Loose electronic parts are laid out on this surface and pushed into the pockets of a carrier tape that runs along its inner edge, while the operator may lean a hand of 100 N anywhere on it. Only a 25 mm wide rail carries it, and that rail moves 65.4 mm across the machine, so nothing can prop the surface from below; the rail's tape groove, 2 mm wide and 1 mm deep along its inner face, is open at the top and must be roofed. Taking the inner face and the middle of the base as zero, an entry lip covers the rail from 364 mm to the right, and a fixed bar crosses the rail 183 mm to the left. Daily wiping with alcohol, 150 a year, and a deburring tumbler that takes nothing over 300 mm.

The table is a cantilever, and its stiffness decides the thickness. It is 526 mm long and reaches 151.5 mm beyond the rail. In 3 mm sheet, 100 N at the front edge makes it sag 100 × 151.5³ / (3 × 193,000 × 1,184) = 0.5 mm if the full length shares the load. Sheet of 1.5 mm would sag eight times as much. A hand on a corner bends it more, which is to be tested.

304 stands the alcohol without a coating. The sheet is laser-cut and stays flat. It is too long for the tumbler, so its edges are brushed, then the sheet is passivated.

The inner edge is flush with the rail's face and so roofs the groove; a notched corner makes room for the entry lip. A leaning hand prises the table up at that edge. Five countersunk M4 screws hold it 9 mm from the edge: 100 N × 151.5 / 16 = 947 N, or about 190 N each if they share it evenly. Two button-head screws sit further out.

CAD program (CadQuery, mm):

```python
"""Front table."""

import cadquery as cq

CLEAR = {3: 3.4, 4: 4.5, 5: 5.5, 6: 6.6}
RAIL_W = 25
TABLE_X1 = 388
FRONT_TABLE_T = 3  # it overhangs unpropped and bears a leaning hand
FRONT_TABLE_X0 = -138
FRONT_TABLE_W = 176.5
TABLE_SCREWS_X, TABLE_SCREW_V = (-76, 311), 16
TABLE_EDGE_SCREWS_X, TABLE_EDGE_V = range(-120, 321, 110), 9  # countersunk; they hold the front table down under a leaning hand
LIP_X = 375
LIP_TAIL = 11

x0 = FRONT_TABLE_X0
width = FRONT_TABLE_W
t = FRONT_TABLE_T

lip_x, lip_v = LIP_X - LIP_TAIL - 0.3, RAIL_W + 0.5
corners = [(x0, 0), (lip_x, 0), (lip_x, -lip_v), (TABLE_X1, -lip_v), (TABLE_X1, -width), (x0, -width)]
inner_corner = cq.Vector(lip_x, -lip_v, t / 2)  # stays sharp

result = (
    cq.Workplane("XY")
    .polyline(corners)
    .close()
    .extrude(t)
    .edges("|Z")
    .filter(lambda e: (e.Center() - inner_corner).Length > 1)
    .fillet(3)
    .faces(">Z")
    .workplane(origin=(0, 0, t))
    .pushPoints([(x, -TABLE_SCREW_V) for x in TABLE_SCREWS_X])
    .hole(CLEAR[4])
    .faces(">Z")
    .workplane(origin=(0, 0, t))
    .pushPoints([(x, -TABLE_EDGE_V) for x in TABLE_EDGE_SCREWS_X])
    .cskHole(CLEAR[4], 2 * 1.12 * 4, 90)
)
```
